- Journal for the three main pivots of surgical locking pliers: three per tool, 1200 a year.
- Datum: the joint's mid-plane, z along the pivot.
- A 7 mm thick eye with a 6 mm hole turns on it, between two cheeks whose inner faces are 7.15 mm apart and outer faces 12 mm apart.
- The upper cheek has a 6 mm hole, countersunk to 7 mm at its outer face, z = 6.
- The lower cheek has a 6 mm hole down to z = −5, where it narrows to 5 mm.
- A soft rivet with a 2.9 mm shank runs through the pivot from below. Its tail is spread to 4 mm and dressed flush at z = 6. It clamps the pivot in but can't carry the load.
- Worst load: 6.8 kN across the pivot, with a slow swing.
- Washed in alkali, steamed at 134 °C, sometimes run dry.

With the rivet too soft to help, the sleeve must take the whole 6.8 kN in bending. The journal is 5.96 mm, for 0.04 mm of play, and the bore 3 mm, for the rivet. Taken as a pin between two cheeks, it has 6800 × 1.52 / 19.5 = 530 MPa. Hardened 420 stainless, at 48 HRC, yields at about 1350 MPa, which leaves room for the ovalling of a hollow pin. Shear over both planes is 163 MPa.

The journal runs on into the lower cheek to z = −5, 1.4 mm deep. Less the foot's chamfer, it bears on 1.3 mm there, and both cheeks share the load.

The countersunk head sits flush in the upper cheek. A second countersink, 0.5 mm deep in the bore's mouth, gives the rivet's tail room to spread without standing proud. The foot has a 0.15 mm chamfer, to find the lower hole at assembly.

It is turned and drilled from rod, hardened, and then ground on journal and head.

CAD program (OpenSCAD, mm):

```openscad
// Pivot sleeve.

$fn = 96;

THICK = 12;  // over both cheeks
PIVOT_D = 6;
PIN_PLAY = 0.04;
SINK = 0.5;
LEAD = 0.15;
SLEEVE_BORE = 3;
SHOULDER = 5;

r = (PIVOT_D - PIN_PLAY) / 2;
bore = SLEEVE_BORE / 2;
head = PIVOT_D / 2 + SINK;
top = THICK / 2;
foot = -SHOULDER;

module sleeve() {
    rotate_extrude()
        polygon([
            [bore, foot], [r - LEAD, foot], [r, foot + LEAD], [r, top - head + r],
            [head, top], [bore + SINK, top], [bore, top - SINK],
        ]);
}

sleeve();
```
